A robot's control needs more inertia than the motor's rotor has, and this part adds at least 0.6 kg cm² in the room between motor and gear. Measured ahead of the motor's flange face, the shaft offers a ground seat 12.02 mm across from 8.6 back to a shoulder at 0.5; the motor's front stands at 2.5, with a 35 mm opening round the shaft and a seal in it from 0 rearward, the gear's sleeve begins at 14, and a 60 mm bore surrounds the whole. It turns at 3,000 rpm in oil mist and takes up to 4 N m when the motor accelerates, and a workshop must be able to draw it off against the shaft's tip at 23; 12,000 a year.

Inertia grows with the fourth power of the radius, so the rim goes as near the 60 mm bore as is safe: 59 mm, with 0.5 mm of air. In C45, 8 mm of width gives ½π × 7,850 × 0.008 × 0.0295⁴ = 0.75 kg cm².

The rim's rear face stays 1.5 mm off the motor's front. A 26 mm hub reaches back into the 35 mm opening as far as the shoulder, which lengthens the seat without taking room from the gear.

The 12 mm bore is pressed on with 0.02 mm. At about 160 MPa on 240 mm², with friction of 0.12, it holds 0.12 × 160 × 240 × 6 = 28 N m against the 4 needed, so no key disturbs the balance. Two M5 holes on a radius of 19 mm take a puller.

It is turned from bar, with bore, hub and rim cut in one chucking so that they run true. The front edge is rounded to 1.2 mm.

The part in FreeCAD (millimetres):

```python
"""Flywheel. Its front face, 12 mm ahead of the motor's flange face, lies at z = 0, and z runs toward the motor.
A size named ..._AT is a depth behind the flange face, so it is negative ahead of it."""

import FreeCAD as App
import Part
from FreeCAD import Vector

MOUTH = 0.15
FLYWHEEL_D, FLYWHEEL_W, FLYWHEEL_AT, FLYWHEEL_NOSE_R = 59, 8, -12, 1.2
FLYWHEEL_BORE, FLYWHEEL_HUB_D, FLYWHEEL_HUB_END_AT = 12, 26, -0.5
PULLER_THREAD = 5
PULLER_R = 19
SHAFT_CHAMFER = 0.4


def lathe_section(points):
    """A half section (radius, z) to revolve about z."""
    corners = [Vector(r, 0, z) for r, z in points]
    return Part.Face(Part.makePolygon(corners + corners[:1]))


def flywheel_outline():
    """As (radius, z) from its front face: bore, hub, rim."""
    bore, hub, rim, length, c = FLYWHEEL_BORE / 2, FLYWHEEL_HUB_D / 2, FLYWHEEL_D / 2, FLYWHEEL_HUB_END_AT - FLYWHEEL_AT, SHAFT_CHAMFER
    return [(bore + c, 0), (bore, c), (bore, length - c), (bore + c, length), (hub - c, length), (hub, length - c), (hub, FLYWHEEL_W), (rim - c, FLYWHEEL_W), (rim, FLYWHEEL_W - c), (rim, 0)]


flywheel = lathe_section(flywheel_outline()).revolve(Vector(0, 0, 0), Vector(0, 0, 1), 360)
nose = [e for e in flywheel.Edges
        if isinstance(e.Curve, Part.Circle)
        and abs(e.Curve.Radius - FLYWHEEL_D / 2) < 1e-6
        and abs(e.CenterOfMass.z) < 1e-6]
flywheel = flywheel.makeFillet(FLYWHEEL_NOSE_R, nose)
for x in (PULLER_R, -PULLER_R):
    flywheel = flywheel.cut(Part.makeCylinder(PULLER_THREAD / 2, FLYWHEEL_W, Vector(x, 0, 0)))
    flywheel = flywheel.cut(Part.makeCone(PULLER_THREAD / 2 + MOUTH, PULLER_THREAD / 2, MOUTH, Vector(x, 0, 0)))

result = flywheel
Part.show(result)
```
